This lid closes the top of a drone's lithium battery case. Measure from the bottom middle of the pack's face, y rearward, z up, in mm.
- Tray below: 47 wide outside, back at y 163, walls 1 thick, rim at z 20.4. Beside the plug, two ribs of the tray reach the rim between x ±12.4, from y 158.25 back. The plug stands between them in a notch of the back wall, 15.9 wide and open to the rim; its top is at z 20.25.
- Front cap: meets the lid at y 3.5; its lip, 1 thick, runs inside the case to y 6.5.
- Cells: top at z 20.1, 42 wide. They may swell by 10% of their 17.2 height. Foam strips 3 thick lie along their edges and should be pressed.
- The pack slides under fixed ribs at z 23.6, through a mouth 47.6 wide.
- V-0 material; the joint must keep out showers and survive drops.
- 2,000 a year are needed.

Swelling sets the height. The cells can grow by 1.7 mm, and the pack may reach z 23.6 at most. I put the top at z 23.4 and make it 1 mm thick, so 2.3 mm stays free over the cells. The 3 mm foam strips are pressed to the same 2.3 mm and hold the cells down by their edges.

The lid is moulded in V-0 PC-ABS. A lip 1 mm thick reaches 3 mm down inside the tray's walls with 0.1 mm for adhesive, which gives a long bonded joint against water and knocks.

The lip is left out where others need the room: up to y 6.8, where the cap's lip enters, and over x ±12.7 at the back, where the tray's ribs stand. So there is no lap over the plug, and 0.15 mm stays open between its top and the lid: adhesive must fill this gap across the whole notch, or water gets in. Outside, the upper edges are rounded by 2.9 mm; inside, the corners have 0.5 mm.

The model, in CadQuery:

```python
"""Pack lid."""

import cadquery as cq

DRAFT = 0.5  # on tall walls
GAP = 0.3  # between moulded pieces
ROOT_R = 0.5
PACK_W, PACK_H, PACK_R, PACK_WALL = 47, 23.4, 3, 1
PACK_L = 163
SEAM_Z, SEAM_Y = PACK_H - PACK_R, 3.5  # the case's seams
LAP, LAP_GAP = 3, 0.1  # lid and cap are bonded in the tray by a lap
EAR_W = 21.6  # width of the plug's flange
ANCHOR_T = 1.6  # thickness, at their root, of the tray's two hooked ribs that shut the plug's flange in


def block(x0, x1, y0, y1, z0, z1):
    return cq.Workplane("XY", origin=(x0, y0, z0)).box(x1 - x0, y1 - y0, z1 - z0, centered=False)


def prism(inset, y0, z0, z1, degrees=0):
    """A prism with the pack's plan, inset, from y0 to the pack's end; it tapers upwards from z0."""
    y1 = PACK_L - inset
    plan = cq.Sketch().rect(PACK_W - 2 * inset, y1 - y0).vertices().fillet(PACK_R + 0.3 - inset)
    return cq.Workplane("XY", origin=(0, (y0 + y1) / 2, z0)).placeSketch(plan).extrude(z1 - z0, taper=degrees)


def pack_top(inset=0.0):
    """The pack's solid above the seam."""
    return prism(inset, inset, SEAM_Z, PACK_H - inset, DRAFT).faces(">Z").edges().fillet(PACK_R - 0.1 - inset)


ANCHOR_X = EAR_W / 2 + ANCHOR_T


def make_pack_lid():
    lip = prism(PACK_WALL + LAP_GAP, -PACK_R, SEAM_Z - LAP, SEAM_Z)
    cavity = (
        prism(2 * PACK_WALL + LAP_GAP, -PACK_R, SEAM_Z - LAP, PACK_H - PACK_WALL, DRAFT)
        .faces(">Z").edges().fillet(ROOT_R)
    )
    front = SEAM_Y + LAP + GAP
    return (
        pack_top()
        .intersect(block(-PACK_W, PACK_W, SEAM_Y, PACK_L + 1, SEAM_Z, PACK_H))
        .union(lip)
        .cut(cavity)
        # the lip gives way to the cap's and to the plug's ribs
        .cut(block(-PACK_W, PACK_W, -10, front, 0, SEAM_Z))
        .cut(block(-ANCHOR_X - GAP, ANCHOR_X + GAP, PACK_L - 4, PACK_L, 0, SEAM_Z))
        .cut(pack_top(PACK_WALL).intersect(block(-PACK_W, PACK_W, 0, front, 0, PACK_H)))
    )


result = make_pack_lid()
```
